This part gathers the torque of three planet gears in a robot joint, 22.5 Nm at peak or 625 N a planet, and turns in the output bearing, 30 mm bore, 34 mm inner ring and 5 mm wide. Ahead of the bearing's rear face, a flange with a 29.93 mm skirt bore has its inner face at 13.2 mm, with three M3 screws (30°, 150°, 270°) and the tips of six more (every 60° from 0°) on a 25 mm circle, and three 4 mm pins on a 21 mm circle (90°, 210°, 330°) reaching back to 9.2 mm. Behind that face, planets 18.7 mm across run from 3.7 to 12.7 mm on a 12 mm radius at 90°, 210° and 330°, with 0.3 mm washers, on pins with a 4.02 mm seat 3 mm long and a 6 x 0.7 mm collar; a back plate seats at 13.1 mm with M3 screws on a 28 mm circle (30°, 150°, 270°); a bush of 6.02 x 5 mm with an 8 x 0.8 mm flange sits on the axis; gear teeth leave 40.9 mm of room, and the ring nut that clamps the bearing's outer ring, from 0 to 3 mm, leaves 37.4 mm. Grease must not pass forward, and 1,500 are made a year.

Hub, bearing journal and planet cage are one piece of 42CrMo4, so the torque crosses no joint between the cage and the hub. It is turned, then held on the hub while the cage is milled and the holes for planet pins and bush are reamed. The journal and the 29.9 mm hub are ground. The holes for the flange's pins are drilled and reamed with the flange screwed on, and the two stay a pair.

The cage is 36 mm across. Milling 20 mm rooms for the planets leaves 0.65 mm round their teeth and three posts between them, which carry the back plate, so each planet pin is held at both ends. Counterbores 0.8 mm deep stop the pins' collars and the bush's flange.

The journal is 30.006 mm, a light press in the bearing, against a 33.5 mm shoulder that touches only the inner ring. The flange's pins sit 3.8 mm deep in the hub, well ahead of the journal, so pressing them in doesn't swell it. The planet pins' holes are drawn for seats 2 mm long, which end 0.5 mm behind the journal; the 1 mm of hole ahead of them stays empty. The brief's 3 mm seats would reach 0.5 mm under the journal, with 1 mm of steel outside them, and could swell its rear edge. The planet pins' designer is therefore asked to shorten the seats from 3 to 2 mm, and the pins by the same 1 mm, as a 3 mm seat would also touch the hole's floor. Half of a planet's 625 N presses on 4 x 2 mm with 39 MPa, which is little for this steel. All holes are blind: 2.3 mm of steel between the bush's hole and the hub's 14 mm bore keeps the grease in.

The model, in build123d:

```python
"""Output carrier, hub up. The flange's locating pins sit clear of the bearing's journal and stop on their holes' flat floors.

Names that end in _Z are heights above the joint's rear face, where the bearing's rear face is at 76.3. The part itself is built
with z = 0 on the posts' rear ends, 13.1 mm behind the bearing's rear face."""

from math import cos, radians, sin
from build123d import *

FACE_Z = 94.5
EDGE, LEAD = 0.2, 0.3  # broken edge, lead-in
PRESS = 0.02
K5 = 0.006
PIN_D = 4
PIN_L = 12
PIN_PROUD = 3
PIN_R = 10.5
FLANGE_HOLE_R = 12.5
PLANET_ANGLES = PIN_ANGLES = (90, 210, 330)
POST_ANGLES = RADIAL_ANGLES = (270, 30, 150)
FLANGE_TAP_ANGLES = tuple(range(0, 360, 60))
PITCH = {2: 0.4, 2.5: 0.45, 3: 0.5, 42: 0.5}
CLEARANCE = {2: 2.2, 2.5: 2.9, 3: 3.4}
CHIP_ROOM = 3  # pitches of core hole under a blind thread
REAM_ROOM = 1  # under a pin in a blind hole
OUTPUT_BORE = 30
OUTPUT_W = 5
BEARING_Z = 76.3
BEARING_TOP_Z = BEARING_Z + OUTPUT_W
ABUTMENT_D = 33.5
JOURNAL_D = OUTPUT_BORE + K5
CARRIER_PLATE_Z = BEARING_Z - 0.4
FLANGE_T, CLAMP_GAP, HUB_D, HUB_BORE, HUB_BORE_DEPTH, TIP_ROOM = 5, 0.2, 29.9, 14, 8, 7.5
FLANGE_Z = FACE_Z - FLANGE_T
HUB_Z = FLANGE_Z - CLAMP_GAP
HUB_THREAD = 6
POST_THREAD = 6.5
MODULE = 0.5
SUN_TEETH = 12
PLANET_TEETH = 36
ORBIT_R = MODULE * (SUN_TEETH + PLANET_TEETH) / 2
WIDE = 9
END_PLAY = 0.1
WASHER_T = 0.3
AXLE_D = 4
AXLE_SEAT_L = 2  # ends 0.5 behind the bearing's journal, which a longer press seat could swell
AXLE_COLLAR_D = 6
BUSH_OD, BUSH_L, BUSH_FLANGE_D = 6, 5, 8
STOP_DEPTH, STOP_ROOM = 0.8, 0.2  # counterbores in which the pins' collars and the bush's flange stop
CARRIER_D, CARRIER_FACE_Z, POST_SCREW_R, PLANET_ROOM_D = 36, 73, 14, 20
STANDS_OFF = WASHER_T + END_PLAY
WIDE_Z = CARRIER_FACE_Z - STANDS_OFF - WIDE
POST_Z = WIDE_Z - STANDS_OFF


def polar(r, angle):
    return r * cos(radians(angle)), r * sin(radians(angle))


def spots(r, angles, z=0):
    return [(*polar(r, a), z) for a in angles]


class Turned:
    """A turned shape: its outside and its bore from rear to front, as (diameter, height) or (diameter, height, chamfer).

    It keeps them as (radius, z) with the chamfers cut, and with z = 0 at its lowest face, which stands at self.base."""

    def __init__(self, outside, bore=None):
        self.base, self.length = outside[0][1], outside[-1][1] - outside[0][1]
        bore = bore or [(0, outside[0][1]), (0, outside[-1][1])]
        loop = [(Vector(c[0] / 2, c[1] - self.base), c[2] if len(c) > 2 else 0) for c in outside + bore[::-1]]
        cut = []
        for k, (corner, size) in enumerate(loop):
            beside = (loop[k - 1][0], loop[(k + 1) % len(loop)][0])
            cut.append([corner + (p - corner).normalized() * size for p in beside] if size else [corner])
        self.outside = [(p.X, p.Y) for some in cut[:len(outside)] for p in some]
        self.bore = [(p.X, p.Y) for some in cut[len(outside):] for p in some][::-1]

    def section(self):
        with BuildSketch(Plane.XZ) as half:
            with BuildLine():
                Polyline(*self.outside, *self.bore[::-1], close=True)
            make_face()
        return half.sketch


def blind_thread(size, depth):
    """Section of a tapped blind hole and its core hole, from z = 0 down."""
    core, deep = (size - PITCH[size]) / 2, depth + CHIP_ROOM * PITCH[size]
    with BuildSketch(Plane.XZ) as half:
        Polygon((0, 0), (0, -deep), (core, -deep), (core, -depth), (size / 2, -depth), (size / 2, 0), align=None)
    return half.sketch


def tapped(size, depth):
    with BuildPart(mode=Mode.PRIVATE) as hole:
        revolve(blind_thread(size, depth), Axis.Z)
    return hole.part


def underside(points):
    return [Location(p, (180, 0, 0)) for p in points]


JOURNAL_TOP_Z = BEARING_TOP_Z - LEAD
CARRIER = Turned(
    [(CARRIER_D, POST_Z, LEAD), (CARRIER_D, CARRIER_PLATE_Z, EDGE), (ABUTMENT_D, CARRIER_PLATE_Z), (ABUTMENT_D, BEARING_Z),
     (JOURNAL_D, BEARING_Z), (JOURNAL_D, JOURNAL_TOP_Z), (HUB_D, JOURNAL_TOP_Z), (HUB_D, HUB_Z, LEAD)],
    [(PLANET_ROOM_D, POST_Z), (PLANET_ROOM_D, CARRIER_FACE_Z), (0, CARRIER_FACE_Z),
     (0, HUB_Z - HUB_BORE_DEPTH), (HUB_BORE, HUB_Z - HUB_BORE_DEPTH), (HUB_BORE, HUB_Z, LEAD)])
POST_L = CARRIER_FACE_Z - POST_Z
PIN_SEAT_L = PIN_L - PIN_PROUD - (FACE_Z - HUB_Z)

with BuildPart() as carrier:
    revolve(CARRIER.section(), Axis.Z)
    with BuildSketch(), Locations(*spots(ORBIT_R, PLANET_ANGLES)):
        Circle(PLANET_ROOM_D / 2)
    extrude(amount=POST_L, mode=Mode.SUBTRACT)  # leaves three posts
    with Locations(*underside(spots(ORBIT_R, PLANET_ANGLES, POST_L))):
        CounterBoreHole(AXLE_D / 2, (AXLE_COLLAR_D + STOP_ROOM) / 2, STOP_DEPTH, STOP_DEPTH + AXLE_SEAT_L + REAM_ROOM)
    with Locations(*underside([(0, 0, POST_L)])):
        CounterBoreHole(BUSH_OD / 2, (BUSH_FLANGE_D + STOP_ROOM) / 2, STOP_DEPTH, BUSH_L + REAM_ROOM)
    with Locations(*underside(spots(POST_SCREW_R, POST_ANGLES))):
        add(tapped(3, POST_THREAD), mode=Mode.SUBTRACT)
    with Locations(*spots(PIN_R, PIN_ANGLES, CARRIER.length)):
        Hole((PIN_D - PRESS) / 2, PIN_SEAT_L)
    with Locations(*spots(FLANGE_HOLE_R, POST_ANGLES, CARRIER.length)):
        add(tapped(3, HUB_THREAD), mode=Mode.SUBTRACT)
    with Locations(*spots(FLANGE_HOLE_R, FLANGE_TAP_ANGLES, CARRIER.length)):
        Hole(CLEARANCE[3] / 2, TIP_ROOM)  # for the tips of the driven link's screws

result = carrier.part
```
